- Insulates and steadies three neutral terminal bars beside a panelboard's feeder lugs.
- Datum: centreline, height of the phase lugs' studs, mounting rail's front face.
- Bars: 8.5 × 15 mm, axes 79, 91 and 103 mm right, backs 6, 18 and 30 in front, tops 16.9 up. They are fixed lower down and slide up 6 mm into place. Usable wire bores, 5.3 mm, start 4 up and repeat every 8.4 downward; wires enter from the right.
- A 3.5 mm copper strap lies behind the bars, its back 2.5 in front. A screw tip protrudes 0.5 behind it, 79 right and 21.2 down.
- Rail holes, 3.8 mm, 110.5 right: 3 down for a 4.8 mm screw, 96 down for location.
- The nearest phase lug ends 65.1 right and 37.5 in front, its screw 42.5 in front; the bus bar behind it ends 68.3 right and lies 2.5 to 8.9 in front. The neutral lug begins 74.3 right. Phases need 19 mm of air or a barrier.
- An insulating base backs the support, flush with the rail's face, out to 94 right. Its deck, 2.5 mm further forward, begins 26.5 up.
- Load: screwdriver pressure.
- 12,000 yearly.

Phase and neutral lugs are only 74.3 − 65.1 = 9.2 mm apart, and the bus bar comes within 6.5 mm of the inner terminal bar, so the support needs a barrier as well as seats for the bars. Flame-retardant PBT with glass fibre is moulded into one piece: floor, fin, rib and niches.

- **Fin:** 3.2 mm thick and 63.5 mm high from the rail's face, 26 mm above the phase lug and 21 above its screw. Its face clears the bus bar by 0.2 mm.
- **Niches:** three hollow towers take the bars' upper ends, with at least 0.35 mm beside each bar, after draft, and 0.25 in front. An ordinary extrusion may be 0.2 mm over width: niches 0.6 narrower would leave the outer bar only 0.11 to spare, and it could jam. The towers keep side walls of at least 1.6. They stop the free ends from lifting. They are open behind, so the mould needs no slide.
- **Stepped rib:** it backs all three bars against the screwdriver. It is 2.5 mm thick and stands between the first two wire bores, 0.3 mm clear of each, so wires still pass under the outer bars.
- **Floor:** 2.5 mm, which sets the strap's height. A groove 0.8 mm deep clears the screw tip while the bars slide up.
- **Fixing:** a 3.6 mm peg locates the lower end, so one screw is enough.

The part in build123d (millimetres):

```python
"""Right neutral support."""

from build123d import *

DRAFT = 0.5
WALL, WEB, ROOT, MOULD_PLAY = 2.5, 1.8, 0.6, 0.25
TAPPING_PILOT = 3.8
TAPPING_CLEAR = 5.2
RAIL_THICK = 2
RAIL_INNER = 97.5
BASE_HALF = RAIL_INNER - 0.2
TIP_GROOVE = 6
TIP_GROOVE_DEEP = 0.8
FIN_HEIGHT, FIN_THICK, FIN_POST, FIN_POST_YS = 63.5, 3.2, 5, (48.5, 18, -31.5, -60.5)
DECK_BEAD = 1
SUPPORT_INNER, SUPPORT_OUTER, SUPPORT_YS, SUPPORT_FIN_YS = 68.5, 117, (-105, 16), (-65.5, 26)
SUPPORT_SCREW_X, SUPPORT_SCREW_Y, SUPPORT_PEG_Y = 110.5, -3, -96
TOWER_YS, TOWER_HALF, TOWER_ROUND, SUPPORT_RIB_X = (12.5, 21), 6.6, 1.5, 89
NICHE_YS, NICHE_HALF, NEUTRAL_SLIDE = (12, 18.8), 5, 6
STRAP_THICK = 3.5
BAR_WIDTH = 8.5
BAR_HEIGHT = 15
MIDDLE_BAR_X, BAR_STEP = 91, 12
BAR_XS = [MIDDLE_BAR_X + k * (BAR_WIDTH + STRAP_THICK) for k in (-1, 0, 1)]
WAY, FIRST_WAY_Y, LONG_WAYS, SHORT_WAYS = 8.4, 4, 10, 3


def patch(x0, x1, y0, y1, z=0):
    with BuildSketch(Plane.XY.offset(z)) as sketch:
        with Locations(((x0 + x1) / 2, (y0 + y1) / 2)):
            Rectangle(abs(x1 - x0), abs(y1 - y0))
    return sketch.sketch


def discs(points, d, plane=Plane.XY):
    with BuildSketch(plane) as sketch:
        with Locations(*points):
            Circle(d / 2)
    return sketch.sketch


def level(z):
    return Plane.XY.offset(z)


def drafted(sketch, height, mode=Mode.ADD, angle=DRAFT):
    """A moulded wall, boss or pocket: it narrows away from its sketch, downward if height is negative."""
    for face in sketch.faces():
        with BuildPart() as body:
            extrude(face, height)
            draft(body.faces() - body.faces().filter_by(Plane.XY), Plane(face.center(), z_dir=(0, 0, height)), angle)
        add(body.part, mode=mode)


def along_x(y, x0, x1, z=0, thick=WEB):
    return patch(x0, x1, y - thick / 2, y + thick / 2, z)


def along_y(x, y0, y1, z=0, thick=WEB):
    return patch(x - thick / 2, x + thick / 2, y0, y1, z)


def round_roots(part, z, up=1, radius=ROOT):
    """Blends the walls, ribs and bosses that rise from the floor at that height; up = -1 for those that hang from it."""
    def on_floor(shape):
        return all(abs(v.Z - z) < 0.001 for v in shape.vertices())

    floor = {edge for face in part.faces() if on_floor(face) and face.normal_at().Z * up > 0 for edge in face.edges()}
    fillet([edge for face in part.faces() if (face.center().Z - z) * up > 0.01 for edge in face.edges() if edge in floor], radius)


def pierce(sketch, reach=200):
    extrude(sketch, reach, both=True, mode=Mode.SUBTRACT)


BAR_SEATS = [(x, STRAP_THICK + k * BAR_STEP) for k, x in enumerate(BAR_XS)]
LONG_TIE_Y, SHORT_TIE_Y = FIRST_WAY_Y - LONG_WAYS * WAY, FIRST_WAY_Y - SHORT_WAYS * WAY
TIES = [(-1, LONG_TIE_Y), (1, SHORT_TIE_Y)]


def niches():
    with BuildPart() as part:
        for x, seat in BAR_SEATS:
            inner = SUPPORT_INNER + FIN_THICK if x == BAR_XS[0] else x - NICHE_HALF
            drafted(patch(inner, x + NICHE_HALF, *NICHE_YS), WALL + seat + BAR_HEIGHT + MOULD_PLAY)
    return part.part


rib_ways = [0]

(y0, y1), (f0, f1), t1 = SUPPORT_YS, SUPPORT_FIN_YS, TOWER_YS[1]
fin, corner, r = SUPPORT_INNER + FIN_THICK / 2, BAR_XS[-1] + TOWER_HALF, FIN_POST / 2
with BuildPart() as part:
    with BuildSketch() as floor:
        Polygon((SUPPORT_INNER, y0), (SUPPORT_OUTER, y0), (SUPPORT_OUTER, y1), (corner, y1), (corner, t1), (BASE_HALF, t1), (BASE_HALF, f1), (SUPPORT_INNER, f1), align=None)
        fillet(floor.vertices().group_by(Axis.X)[-1], 2)
    extrude(amount=WALL)
    drafted(along_y(fin, f0 + r, f1, WALL, FIN_THICK), FIN_HEIGHT - WALL)
    # A stepped rib lies under the bars after each of these ways
    for k in rib_ways:
        for x, seat in BAR_SEATS:
            drafted(along_x(FIRST_WAY_Y - (k + 0.5) * WAY, x - BAR_WIDTH / 2, BAR_XS[-1] + 2, WALL, WALL), seat)
    round_roots(part, WALL)
    drafted(discs([(fin + 1, y) for y in (f0 + r, FIN_POST_YS[2], f1 - r - 0.2)], FIN_POST, level(WALL)), FIN_HEIGHT - WALL)
    for x, seat in BAR_SEATS:
        inner = SUPPORT_INNER + r if x == BAR_XS[0] else x - TOWER_HALF
        with BuildPart() as tower:
            drafted(patch(inner, x + TOWER_HALF, *TOWER_YS, WALL), seat + BAR_HEIGHT + WEB)
            fillet(tower.edges().group_by(Axis.Z)[-1].sort_by(Axis.Y)[-1], TOWER_ROUND)
    # A low rib runs from the niches to the deck
    extrude(along_y(SUPPORT_RIB_X, t1 - 1, f1, WALL), DECK_BEAD)
    add(niches(), mode=Mode.SUBTRACT)
    extrude(discs([(SUPPORT_SCREW_X, SUPPORT_PEG_Y)], TAPPING_PILOT - 0.2), -RAIL_THICK)
    pierce(discs([(SUPPORT_SCREW_X, SUPPORT_SCREW_Y)], TAPPING_CLEAR))
    # The upper groove clears the tip of the inner bar's screw as the bars slide up into their niches; the lower one is spare
    with BuildSketch(level(WALL)):
        with Locations(*[(BAR_XS[0], y - NEUTRAL_SLIDE / 2) for _, y in TIES]):
            SlotCenterToCenter(NEUTRAL_SLIDE, TIP_GROOVE, rotation=90)
    extrude(amount=-TIP_GROOVE_DEEP, mode=Mode.SUBTRACT)

result = part.part
```
